- One pin design for both ends of a pair of tension springs in a breaker's toggle. Distances are from the pin's middle, in mm.
- Spring hooks: 1.9 wire at ±7.8, up to 194 N each. They must not wander along the pin.
- First place, the toggle's knee: two links with inner faces at ±1.1 and two more at ±2.6, all 1.2 thick with 3.1 bores. They swing on the pin, which must not slide out sideways.
- Second place, on top of the handle fork: the pin lies on a flat plate with a 3.8 hole in the middle and 2.5 wide slots for the hooks. Only the springs hold it down.
- Room for its length: 24.
- Needed: 200,000 a year.

Using the same pin at both ends saves a tool and a chance of mixing parts. It is 3 in diameter and 22 long, cold headed from 23MnB4 and hardened to 42 HRC.

A collar, 4.2 in diameter and 2 wide, is upset in the middle. At the knee it sits between the inner links and keeps the pin central. On the fork it drops into the 3.8 hole and locates the pin there too, with no other fastening.

Grooves 1.4 wide and 0.3 deep are rolled at ±7.8; the round wire beds in them and stays put.

The knee is the harder case. A hook's 194 N acts 6.1 outside the inner link's middle: 194 x 6.1 / 2.65 = 447 MPa, before the outer links add their share. That is why the pin is hardened. At the groove's inner edge the stress is only about 100 MPa.

CAD program (build123d, mm):

```python
"""Knee pin."""

from build123d import *

KNEE_D = 3
UPPER_X = 1.1
SPRING_X = 7.8
KNEE_L = 22
GROOVE_D = 2.4
GROOVE_W = 1.4


def both_ends(lower, upper):
    return [(r, -z) for r, z in reversed(lower)] + upper


def knee_profile(grooved=True):
    r, end = KNEE_D / 2, KNEE_L / 2
    a, b = SPRING_X - GROOVE_W / 2, SPRING_X + GROOVE_W / 2
    groove = [(r, a), (GROOVE_D / 2, a), (GROOVE_D / 2, b), (r, b)]
    half = [(r + 0.6, UPPER_X - 0.1), (r, UPPER_X - 0.1), *groove * grooved, (r, end), (0, end)]
    return both_ends(half, half)


profile = knee_profile()

with BuildPart() as piece:
    with BuildSketch(Plane.XZ):
        Polygon(profile, align=None)
    revolve(axis=Axis.Z)

result = piece.part
```
